Design the body of a vacuum reserve tank for a glass lifter; 150 a year. Flat end plates, threaded bosses and a clamp strap will be welded on.

It lies on a floor between two frame tubes that spread apart to the left. Datum: tank centre, x right, y up, z toward the operator from mid-depth. The tubes' near edges pass through (0, 96) and (0, −96), each sloping away from the x axis at 30° to the left. Allow for a 3 mm end plate. There is room from x = −65 to 54. The clamp strap holds the front at z = 25, level with the tubes; the floor is at z = −25.

Three bosses, 18 mm across, sit on the front at (−34, 16), (−34, 46) and (−36, 73), and need air passages for 8 mm hose. The tank should hold at least 0.6 litre and stand full vacuum, 0.1 MPa from outside. Low mass is welcome.

The space is a wedge between two tubes, so a box with slanted ends fills it best. I saw it from 100 × 50 × 3 mm extruded tube in 6063-T6, which is light and welds well. The 50 mm depth fills the height between floor and strap.

Both ends are mitred at 30°, parallel to the frame tubes. The shell is 176 mm long at its middle, 234 mm on the left and 118 mm on the right. With a 3 mm end plate, about 4 mm stays free at each tube. The volume is 94 × 44 × 176 mm = 0.73 litre.

Outside pressure bends the broad walls. Taken as a strip held at both edges, 0.1 × 94²/12 = 74 N·mm per mm gives 49 MPa in 3 mm. The alloy yields at about 170 MPa, but at only about 60 MPa beside the welds, so there it holds with little to spare.

The ports are plain 6 mm holes through the front wall only. The threads belong in the bosses, as 3 mm is too thin for them.

The model, in OpenSCAD:

```openscad
// Left tank shell.

$fn = 96;

ARM_ANGLE = 30;
TANK = [100, 50];
TANK_WALL = 3;
TANK_R = 3;
TANK_L = 176;
TANK_PORTS = [[34, 16], [34, 46], [36, 73]];  // to the pump, to the cups and for the pump switch
TANK_PORT = 6;

side = -1;
eps = 0.01;

module box_section(w, h, wall, r) {
    difference() {
        offset(r = r) square([w - 2 * r, h - 2 * r], center = true);
        square([w - 2 * wall, h - 2 * wall], center = true);
    }
}

// Plan of the tank between its mitred ends, wider than the tank itself
module mitred_plan() {
    w = TANK[0] / 2 + 1;
    rise = side * w * tan(ARM_ANGLE);
    polygon([
        [-w, -TANK_L / 2 + rise],
        [w, -TANK_L / 2 - rise],
        [w, TANK_L / 2 + rise],
        [-w, TANK_L / 2 - rise]
    ]);
}

difference() {
    intersection() {
        rotate([90, 0, 0])
            linear_extrude(2 * TANK_L, center = true)
                box_section(TANK[0], TANK[1], TANK_WALL, TANK_R);
        linear_extrude(TANK[1] + 2, center = true)
            mitred_plan();
    }
    for (port = TANK_PORTS)
        translate([side * port[0], port[1], TANK[1] / 2 - TANK_WALL - eps])
            cylinder(d = TANK_PORT, h = TANK_WALL + 2 * eps);
}
```
